On each side of a seabed lander, one flat member ties the floats' axles to the titanium frame. Its datum is midway between two level 30 mm axles, 500 mm apart. A 28 mm rail crosses the datum on the outer face, rising 10°. Measured along the rail, a 28 mm lifting bail stands square to it at +38 mm, and a post below and a cross tube inside meet it at −8 mm. An upright 8 mm plate lands on the inner face about 10 mm forward of the datum, from 44 mm below to 106 mm above. Float ends and hubs leave 7.5 mm for the thickness. In a crane snatch the bail's leg pulls up with 4.1 kN and each axle down with 0.7 kN. It lives in seawater; 16 are needed a year.

Every neighbour in the frame is titanium, so this is titanium grade 2 as well: it welds to them and makes no galvanic couple. A 6 mm plate fits the 7.5 mm space. Laser cutting puts both axle holes in one piece, so their spacing doesn't depend on the welding.

The holes are 30.5 mm, on a line turned 10° from the rail. About 27 mm of plate surrounds each one, and the axle bears with only 700 / (30 × 6) = 3.9 MPa. Between the holes the outline follows the joints. It rises to 106 mm beside the bail, which gives about 90 mm of weld line above the rail, and drops to 45 mm below the rail's axis for the post and the upright plate. Elsewhere between the holes the lower edge stops level with the rail's underside to save weight. Corners are rounded to 12 mm.

CAD program (FreeCAD, mm):

```python
"""Cheek. The origin lies midway between the axles and x runs up along the rail; in place, the +x end is tilted up 10 degrees, which levels the axles."""

import math

import FreeCAD as App
import Part
from FreeCAD import Vector

FLOAT_X = (-205, 295)
AXLE_D = 30
RAIL_RISE, RAIL_MID_X = 10, sum(FLOAT_X) / 2
PLATE_T = 6
CHEEK_OUTLINE = [(-290, -14), (-42, -14), (-32, -45), (16, -45), (26, -14), (203, -14), (203, -86), (290, -86), (290, 14), (100, 14), (54, 106), (22, 106), (-6, 82), (-290, 86)]

points = [Vector(x, y, 0) for x, y in CHEEK_OUTLINE]
piece = Part.Face(Part.makePolygon(points + points[:1])).extrude(Vector(0, 0, PLATE_T))
piece = piece.makeFillet(12, [e for e in piece.Edges if e.BoundBox.ZLength > PLATE_T / 2])

for angle in (-RAIL_RISE, 180 - RAIL_RISE):
    a = math.radians(angle)
    r = FLOAT_X[1] - RAIL_MID_X
    piece = piece.cut(Part.makeCylinder((AXLE_D + 0.5) / 2, PLATE_T + 2, Vector(r * math.cos(a), r * math.sin(a), -1)))

result = piece
Part.show(result)
```
